An upright town bicycle needs a bare, swept-back bar. From the bar's centre at the stem, each hand's axis should lie 238 mm to the side, with the bar's ends 163 mm back, square to the steering axis, and 59 mm up along it, and the whole must stay under 600 mm wide over grips of 30 mm diameter. The steering axis leans back 22 degrees from the vertical. The middle 44 mm is brazed into a split sleeve for a 22.2 mm bar. Before that, a one-piece lug, 26 mm long with a 25.7 mm bore, is slid on from one end. The rubber grips fit a 22.2 mm bar and cover its last 96 mm. Design for 500 N down on one grip, outdoor use and 30,000 pieces a year.

The load asks for bending strength at the sleeve's edge, 22 mm from the centre: 500 N x 216 mm = 108 Nm. A 22.2 x 1.6 mm tube in S355 has a section modulus of 498 mm³ and sees 217 MPa. As the steering axis leans back, the hand sits about 127 mm behind the sleeve, measured level, which adds 64 Nm of twist and brings the stress to about 244 MPa, against a yield of 355.

The bar is bent cold from one length and chromed after brazing. All four bends have a 45 mm radius, which two needs fix between them. The outer bends turn through about 80 degrees and use up 37 mm of the last leg, which leaves 98 mm straight for the 96 mm grip; at 60 mm radius only 86 mm would be left. The lug also has to pass: at 45 mm it needs a 24.8 mm bore and has 25.7.

The inner bends start about 58 mm from the centre, so the sleeve lies on straight tube. Over the grips the bar measures about 506 mm.

CAD program (CadQuery, mm):

```python
"""Handlebar."""

from math import sin, tan
import cadquery as cq

BAR_D = 22.2
BAR_RISE, BAR_END = (-28, 238, 44), (-163, 238, 59)


def route(points, r):
    """Straights through the points, joined by arcs of one radius."""
    points = [cq.Vector(*p) for p in points]
    edges = []
    start = points[0]
    for before, p, after in zip(points, points[1:], points[2:]):
        a, b = (before - p).normalized(), (after - p).normalized()
        half = a.getAngle(b) / 2
        arc_start, arc_end = p + a * (r / tan(half)), p + b * (r / tan(half))
        arc_mid = p + (a + b).normalized() * (r / sin(half) - r)
        edges.append(cq.Edge.makeLine(start, arc_start))
        edges.append(cq.Edge.makeThreePointArc(arc_start, arc_mid, arc_end))
        start = arc_end
    edges.append(cq.Edge.makeLine(start, points[-1]))
    return cq.Wire.assembleEdges(edges)


BAR_HALF = [(0, 65, 0), BAR_RISE, BAR_END]
BAR_POINTS = [(x, -y, z) for x, y, z in BAR_HALF[::-1]] + BAR_HALF
BAR_PATH = route(BAR_POINTS, 45)
wall = 1.6

bar_start = cq.Plane(
    origin=BAR_POINTS[0],
    normal=cq.Vector(*BAR_POINTS[1]) - cq.Vector(*BAR_POINTS[0]),
)

result = (
    cq.Workplane(bar_start)
    .circle(BAR_D / 2)
    .circle(BAR_D / 2 - wall)
    .sweep(BAR_PATH)
)
```
